- What it does: gives a drone's right wing its shape between two stronger sections, from 433 to 660 mm off the centreline.
- Datum: S mm behind the nose, X from the centreline, Z above ground.
- Section: 12.5 % thick, 2.5 % camber, 2° incidence. Leading edge at S 716 inboard and S 725 outboard; trailing edge at S 1085, Z 336.
- Both ends are glued to the neighbouring sections.
- A 38 mm carbon tube runs through at S 836, Z 352.5. It takes bending and most of the twist, and is bonded further outboard, so it must be free to slide here: nylon shrinks, carbon hardly does.
- Rotor thrust still puts some shear into the skin.
- Leads for motors and servos pass along the span, ahead of and behind the tube.
- Air load about 17 N; −20 to +40 °C.
- 40 needed a year.

Since the tube takes the bending, this panel mainly has to keep its shape and not buckle. At 0.8 mm the skin is light, but a field of 360 mm chord would wrinkle in shear. I divide it both ways: four ribs about 76 mm apart, and six stringers inside each skin at 43 mm pitch. The stringers are blades 4.5 mm deep.

Each rib has a collar for the tube, up to 8 mm long, with 0.2 mm of play on diameter and no glue. The tube can slide through as the nylon shrinks. The stringers at S 836 are cut to the tube's shape, so that the skin can lean on it.

The ribs have windows that leave a flange along each skin. They save mass and pass the leads.

Sintered PA12 makes skin, ribs and stringers together, with no mould for this hand. It is built along the span, so that the section and the bore come out true.

The model, in build123d:

```python
"""Inner panel right.

An offset is the brief's X, and a station is its S, which runs along -y; z is its Z.
"""

import math
from bisect import bisect
from collections import namedtuple
from functools import cache
from itertools import accumulate
from build123d import *

SIDES = (1, -1)  # right, left
SKIN = 0.8
RIB = 0.8
PLAY, SLIDE, SEAM = 0.2, 0.4, 0.8  # play on diameter round the torque tube, and round joiners that are drawn out; width of a panel seam
WING = [(218, 708, 1085), (1350, 752, 1085)]
TIP = [(1310, 750.5, 1085), (1350, 752, 1085), (1425, 768, 1086), (1524, 805, 1095), (1620, 870, 1107), (1672, 944, 1114), (1692, 1006, 1116), (1700, 1072, 1117)]
FILLET = [(60, 600, 1128, 66), (72, 596, 1127, 70), (100, 590, 1116, 72), (130, 596, 1103, 62), (148, 618, 1095, 55), (160, 653, 1090, 52), (175, 678, 1086, 50),
          (195, 697, 1085, 48), (218, 708, 1085, 47)]
THICKNESS, CAMBER, INCIDENCE, TRAILING_Z, TRAILING_EDGE = 0.125, 0.025, 2, 336, 1.2
ROOT = 218
BAND = (357, 433)
OUTER_JOINT = 832
INNER_SPLIT = 660
Spar = namedtuple("Spar", "station z d bore reach")
MAIN_JOINER, REAR_JOINER = Spar(836, 352.5, 35.8, 33.8, (-400, 400)), Spar(965, 348, 15.9, 13.9, (-430, 430))
TORQUE_TUBE = MAIN_JOINER._replace(d=38, bore=36, reach=(221, 829))
JOINERS = (MAIN_JOINER, REAR_JOINER)
COLLAR = 8  # length of a rib's seat on a spar
STRINGERS, STRINGER = (793, 836, 879, 922, 965, 1008), 4.5  # inside both skins, from rib to rib: stations and depth
HINGE_STATION = 1034
HINGE_GAP = 7.6


def at(x, station, z):
    return Vector(x, -station, z)


def box(xs, ys, zs):
    low, high = Vector(min(xs), min(ys), min(zs)), Vector(max(xs), max(ys), max(zs))
    return Solid.make_box(*(high - low), Plane(low))


def block(xs=(-2000, 2000), stations=(-100, 2000), zs=(0, 700)):
    return box(xs, [-station for station in stations], zs)


def rod(start, end, d):
    way = Vector(end) - Vector(start)
    return Solid.make_cylinder(d / 2, way.length, Plane(start, z_dir=way))


def about(middle, size):
    return middle - size / 2, middle + size / 2


def cut(*tools):
    add(tools, mode=Mode.SUBTRACT)


def rounded(corners, radius):
    outline = Wire.make_polygon(corners)
    return Face(outline).fillet_2d(radius, outline.vertices()).outer_wire()


def faired(rows, t):
    """The row at t, on curves that pass through the given rows and never overshoot them."""
    last = len(rows) - 1
    k = min(max(bisect([row[0] for row in rows], t) - 1, 0), last - 1)
    step = rows[k + 1][0] - rows[k][0]
    u = (t - rows[k][0]) / step

    def slope(i, j):
        p, q = ((rows[n + 1][j] - rows[n][j]) / (rows[n + 1][0] - rows[n][0]) for n in (max(i - 1, 0), min(i, last - 1)))
        return 2 * p * q / (p + q) if p * q > 0 else 0

    return [(1 - u) ** 2 * ((1 + 2 * u) * rows[k][j] + u * step * slope(k, j)) + u * u * ((3 - 2 * u) * rows[k + 1][j] - (1 - u) * step * slope(k + 1, j)) for j in range(1, len(rows[0]))]


def spaced(rows, start, end, step):
    """Places for the sections of a loft, at even steps along its outline."""
    fine = [start + (end - start) * k / 400 for k in range(401)]
    run = [0, *accumulate(math.hypot(b - a, faired(rows, b)[0] - faired(rows, a)[0]) for a, b in zip(fine, fine[1:]))]
    count = math.ceil(run[-1] / step)
    return [fine[bisect(run, run[-1] * k / count) - 1] for k in range(count)] + [end]


Foil = namedtuple("Foil", "leading trailing thick camber z incidence")


def wing_foil(x):
    if x < ROOT:
        leading, trailing, thick = faired(FILLET, x)
        return Foil(leading, trailing, thick, CAMBER * (WING[0][2] - WING[0][1]), TRAILING_Z, INCIDENCE)
    leading, trailing = faired(WING if x <= WING[1][0] else TIP, x)
    return Foil(leading, trailing, THICKNESS * (trailing - leading), CAMBER * (trailing - leading), TRAILING_Z, INCIDENCE)


def foil_heights(foil, station):
    """Lower and upper surface of a NACA four-digit section."""
    u = max((station - foil.leading) / (foil.trailing - foil.leading), 0)
    half = 5 * foil.thick * (0.2969 * math.sqrt(u) - 0.126 * u - 0.3516 * u ** 2 + 0.2843 * u ** 3 - 0.1036 * u ** 4) + u * TRAILING_EDGE / 2
    mean = foil.z + (foil.trailing - station) * math.tan(math.radians(foil.incidence)) + 4 * foil.camber * u * (1 - u)
    return mean - half, mean + half


def foil_section(foil, place, wall=0, sweep=0):
    """The section, or what lies a wall inside it; place turns a station and a height into a point."""
    end, chord = foil.trailing, foil.trailing - foil.leading
    while wall > 0 and (heights := foil_heights(foil, end))[1] - heights[0] < 2 * wall + 0.8:
        end -= 0.1
    outline = lambda t: Vector(station := foil.leading + (end - foil.leading) * (1 - math.cos(t * math.pi / 2)), foil_heights(foil, station)[t > 0])
    points = []
    for k in range(-16, 17):
        here, along = outline(k / 16), (outline(min(k / 16 + 0.002, 1)) - outline(max(k / 16 - 0.002, -1))).normalized()
        setback = wall * (math.hypot(1, sweep) - 1) * (1 - (here.X - foil.leading) / chord) ** 4
        points.append(place(here.X + wall * along.Y + setback, here.Y - wall * along.X))
    return Wire([Edge.make_spline(points, parameters=list(range(33))), Edge.make_line(points[-1], points[0])])


@cache
def wing(start, end, wall=0):
    """The wing between two offsets, or what lies a wall inside it."""
    offsets = spaced(FILLET, start, end, 12) if start < ROOT else spaced(TIP, start, end, 25) if end > WING[1][0] else (start, end)
    sweep = lambda x: wing_foil(x + 0.5).leading - wing_foil(x - 0.5).leading if not ROOT <= x <= WING[1][0] else 0
    return Solid.make_loft([foil_section(wing_foil(x), lambda station, z: at(x, station, z), wall, sweep(x)) for x in offsets])


def rib_window(foil, stations, place, way):
    """A lightening hole that leaves a flange along each skin; cables pass through it."""
    (front_low, front_high), (rear_low, rear_high) = (foil_heights(foil, station) for station in stations)
    flange = min(4.5, (rear_high - rear_low) / 4)
    corners = [place(stations[0], front_low + flange), place(stations[1], rear_low + flange), place(stations[1], rear_high - flange), place(stations[0], front_high - flange)]
    return Solid.extrude(Face(rounded(corners, 0.35 * (min(front_high - front_low, rear_high - rear_low) - 2 * flange))), way)


def spar_rod(spar, offsets, grow=0):
    return rod(at(offsets[0], spar.station, spar.z), at(offsets[1], spar.station, spar.z), spar.d + grow)


def stringers(offsets, stations):
    """Blades inside the lower and the upper skin, from one end rib to the other; they keep the skins from buckling."""
    def section(x, station, upper):
        skin, inward = foil_heights(wing_foil(x), station)[upper], -1 if upper else 1
        (s0, s1), z0, z1 = about(station, SKIN), skin + inward * SKIN / 2, skin + inward * (SKIN + STRINGER)
        return Wire.make_polygon([at(x, s0, z0), at(x, s1, z0), at(x, s1, z1), at(x, s0, z1)])

    return [Solid.make_loft([section(x, station, upper) for x in (offsets[0] + 1, offsets[1] - 0.6)], True) for station in stations for upper in (0, 1)]


def spar_seats(spar, seats, offsets, play):
    """Collars for a spar, and its way between two offsets, with a lead-in at each."""
    add([spar_rod(spar, seat, play + 2 * RIB) for seat in seats])
    cut(spar_rod(spar, (offsets[0] - 1, offsets[1] + 1), play))
    cut(*[Solid.make_cone(spar.d / 2 + 0.7, spar.d / 2, 0.7, Plane(at(x, spar.station, spar.z), z_dir=(way, 0, 0))) for x, way in zip(offsets, SIDES)])


def wing_shell(ribs, spars, seams=(), closed=(), skin=SKIN, inner_rib=RIB, end_rib=RIB, collar=COLLAR):
    """A length of wing with ribs at these offsets. seams: its ends that show a groove; closed: (rib, window) pairs that aren't cut."""
    start, end = ribs[0], ribs[-1]
    first, last = start + (start in seams) * SEAM / 2, end - (end in seams) * SEAM / 2
    faces = [first + end_rib, *[x + way * inner_rib / 2 for x in ribs[1:-1] for way in (-1, 1)], last - end_rib]
    bays = [wing(a, b, skin) for a, b in zip(faces[::2], faces[1::2])]
    has_aileron = start >= OUTER_JOINT
    web = HINGE_STATION - HINGE_GAP
    with BuildPart() as shell:
        add(wing(first, last))
        for x in seams:
            add(wing(*((x, first + RIB / 2) if x == start else (last - RIB / 2, x)), SEAM))
        if has_aileron:
            cut(block(stations=(web, 1200)))
            bays = [bay.cut(block(stations=(web - skin, 1200))) for bay in bays]
        cut(*bays)
        windows = [rib_window(foil, stations, lambda station, z: at(x - 2, station, z), (4, 0, 0))
                   for x, foil in ((x, wing_foil(x)) for x in ribs) for k, stations in enumerate(((foil.leading + 18, 814), (858, 951), (980, 1016))) if (x, k) not in closed]
        cut(*windows)
        seats = [(start + 0.6, start + COLLAR), *[about(x, collar) for x in ribs[1:-1]], (end - COLLAR, end - 0.6)]
        for spar in spars:
            spar_seats(spar, seats, (start, end), SLIDE if spar in JOINERS else PLAY)
    return shell.part


def inner_stringers(offsets):
    """The pair over the torque tube leans on it."""
    return [blade.cut(spar_rod(TORQUE_TUBE, (0, OUTER_JOINT), PLAY + SLIDE)) for blade in stringers(offsets, STRINGERS)]


@cache
def make_inner_panel_right():
    with BuildPart() as panel:
        add(wing_shell([BAND[1] + (INNER_SPLIT - BAND[1]) * k / 3 for k in range(4)], (TORQUE_TUBE,)))
        add(inner_stringers((BAND[1] - 0.4, INNER_SPLIT)))
    return panel.part


result = make_inner_panel_right()
```
